Design the insulating base for the line side of a 240 V, 600 A three-pole switch. x runs from the box's left end, z from the middle pole; the poles are 120 mm apart.

Copper bars, 6.35 mm thick, bolt to the base's front from behind with M6 screws and 18 mm washers, together 7.6 mm high. The screws are at (145, −88), (209, −88), (196, −28), (216, −28), (145, 88) and (209, 88), and at x 299 and 396, 26 below each pole. Between the middle and lower poles, copper comes within 28 mm.

An earthed steel pan lies 34 mm behind the bars' mounting face and takes 5.5 mm screws at x 135 and 445, z ±163. Barriers, 3 mm thick, stand on edge at z ±60. The middle bar passes back through the base's plane at x 130 to 180; it is fitted from the front with a contact jaw, 24 mm high and as wide as the bar, already riveted to its rear end. The outer bars pass back at x 60 to 110, and another base starts at 468.

Keep 32 mm over surfaces between phases and 12.7 mm to earth. Arcs occur nearby. 1,500 a year.

Ribs, feet and grooves in one insulating piece call for moulding. Glass-filled polyester (BMC) resists heat and tracking near arcs, and compression moulding suits it.

The deck is 8.5 mm thick, so its back is 25.5 mm from the pan. Screw heads 7.6 mm high leave 17.9 mm to earth, over the 12.7 needed. Four 6 mm webs and four feet carry the deck at that distance, with the fixing screws going through the feet.

On the front, a pair of ribs 10 mm high holds each barrier. They also lengthen the surface path: 28 mm of flat deck would be too little, and climbing both ribs adds about 40 mm.

A notch in the left edge, 30 mm high, lets the middle bar through with 11.8 mm above and below it, and its jaw with about 3 mm. The base runs from x 120 to 460, clear of both neighbours.

The mould parts at the back of the deck. Walls have 1.5 degrees of draft, and webs and feet meet the deck with 3 mm radii.

The model, in FreeCAD:

```python
"""Line base.

x is as in the brief. z is measured from the box's underside, 238 below the middle pole,
and y backward from the box's front: the bars' mounting face is at y 272, the pan at 306."""

import math

import FreeCAD as App
import Part
from FreeCAD import Vector

MIDDLE = 238                                    # level of the middle pole
M6_CLEAR = 6.6
SHAFT_X = 299
POLE_PITCH = 120
BAR_WIDE = 50
PAN_Y = 306
DECK_Y, DECK_T, BASE_HALF, BASE_FOOT, DRAFT = 272, 8.5, 175, 163, 1.5
LINE_BASE_X = (120, 460)
WEB_FILLET = 3
RIB_FILLET = 1.5
PLUG_X = 85
PLUG_STAGGER = 70
JAW_R = 105
FINGER_R = 159
INSULATION = 3
FUSE_X = 500
CLIP_PITCH = 208
BACK = Vector(0, 1, 0)

BASE_SCREWS = [Vector(x, DECK_Y, MIDDLE + z) for x in (LINE_BASE_X[0] + 15, LINE_BASE_X[1] - 15)
               for z in (-BASE_FOOT, BASE_FOOT)]
POLES = [MIDDLE + i * POLE_PITCH for i in (-1, 0, 1)]
JAW_X, FINGER_X, CLIP_X = SHAFT_X - JAW_R, SHAFT_X - FINGER_R, FUSE_X - CLIP_PITCH / 2
LINE_BOLTS = [[(x, z) for x in xs] for xs, z in
              (((FINGER_X + 5, JAW_X + 15), 32), ((JAW_X + 2, JAW_X + 22), -28), ((FINGER_X + 5, JAW_X + 15), -32))]
LINK_BOLTS = [(x, -26) for x in (SHAFT_X, CLIP_X)]
LINE_BASE_BOLTS = [Vector(x, DECK_Y, pole + z) for pole, bolts in zip(POLES, LINE_BOLTS)
                   for x, z in bolts + LINK_BOLTS]
PARTING_Y = DECK_Y + DECK_T
BARRIER_Z = [MIDDLE + side * POLE_PITCH / 2 for side in (-1, 1)]


def rounded_rectangle(x, z, long, high, r):
    """Corner arcs as (centre x, centre z, radius, start angle, end angle)."""
    dx, dz = long / 2 - r, high / 2 - r
    return [(x + dx, z + dz, r, 0, 90), (x - dx, z + dz, r, 90, 180),
            (x - dx, z - dz, r, 180, 270), (x + dx, z - dz, r, 270, 360)]


def slot(x, z, long, wide):
    dx = (long - wide) / 2
    return [(x + dx, z, wide / 2, -90, 90), (x - dx, z, wide / 2, 90, 270)]


def footed_web(left, right, z, wide, foot_r, r):
    """A web between two round feet, with fillets of radius r in the corners."""
    dz = wide / 2 + r
    dx = math.sqrt((foot_r + r) ** 2 - dz ** 2)
    a = math.degrees(math.atan2(dz, dx))
    return [(right, z, foot_r, a - 180, 180 - a),
            (right - dx, z + dz, r, -a, -90),
            (left + dx, z + dz, r, -90, a - 180),
            (left, z, foot_r, a, 360 - a),
            (left + dx, z - dz, r, 180 - a, 90),
            (right - dx, z - dz, r, 90, a)]


def outline(arcs, y, inset=0):
    """A closed wire at level y through the arcs, with lines between them; clockwise arcs are hollow."""
    curves = []
    for x, z, r, start, end in arcs:
        r += -inset if end > start else inset
        angles = [math.radians(a) for a in (start, (start + end) / 2, end)]
        curves.append([Vector(x + r * math.cos(a), y, z + r * math.sin(a)) for a in angles])
    edges = []
    for points, following in zip(curves, curves[1:] + curves[:1]):
        edges.append(Part.Arc(*points).toShape())
        if points[2].distanceToPoint(following[0]) > 1e-5:
            edges.append(Part.LineSegment(points[2], following[0]).toShape())
    return Part.Wire(edges)


def drafted(arcs, y, length, draft=DRAFT):
    """A solid from level y along the y axis, narrowing by the draft angle."""
    inset = abs(length) * math.tan(math.radians(draft))
    return Part.makeLoft([outline(arcs, y), outline(arcs, y + length, inset)], True, True)


def roots(part, y):
    """The edges where ribs or webs rise from the part's largest face at that level."""
    faces = [f for f in part.Faces if abs(f.CenterOfMass.y - y) < 0.01]
    face = max(faces, key=lambda f: f.Area)
    outer = face.OuterWire
    return [edge for wire in face.Wires if not wire.isSame(outer) for edge in wire.Edges]


# A deck on four webs and four feet, with two grooves for the barriers
left, right = LINE_BASE_X
middle, long = (left + right) / 2, right - left
deck = drafted(rounded_rectangle(middle, MIDDLE, long, 2 * BASE_HALF, 8), PARTING_Y, -DECK_T)

# for the middle line bar
notch = drafted(rounded_rectangle(PLUG_X + PLUG_STAGGER - 10, MIDDLE, BAR_WIDE + 30, 30, 5),
                PARTING_Y, -DECK_T, -DRAFT)
base = deck.cut(notch)

webs = [drafted(slot(middle, z, long - 24, 6), PARTING_Y, PAN_Y - PARTING_Y) for z in BARRIER_Z]
webs += [drafted(footed_web(left + 15, right - 15, MIDDLE + z, 6, 9, WEB_FILLET + 1),
                 PARTING_Y, PAN_Y - PARTING_Y) for z in (-BASE_FOOT, BASE_FOOT)]
base = base.multiFuse(webs).removeSplitter()
base = base.makeFillet(WEB_FILLET, roots(base, PARTING_Y))

ribs = [drafted(slot(middle, z + side * (INSULATION + 4.9) / 2, long - 8, 4.5), DECK_Y, -10)
        for z in BARRIER_Z for side in (-1, 1)]
base = base.multiFuse(ribs).removeSplitter()
base = base.makeFillet(RIB_FILLET, roots(base, DECK_Y))

holes = [Part.makeCylinder(M6_CLEAR / 2, DECK_T, place, BACK) for place in LINE_BASE_BOLTS]
holes += [Part.makeCone(3.1, 3.6, PAN_Y - DECK_Y, place, BACK) for place in BASE_SCREWS]

result = base.cut(holes)
Part.show(result)
```
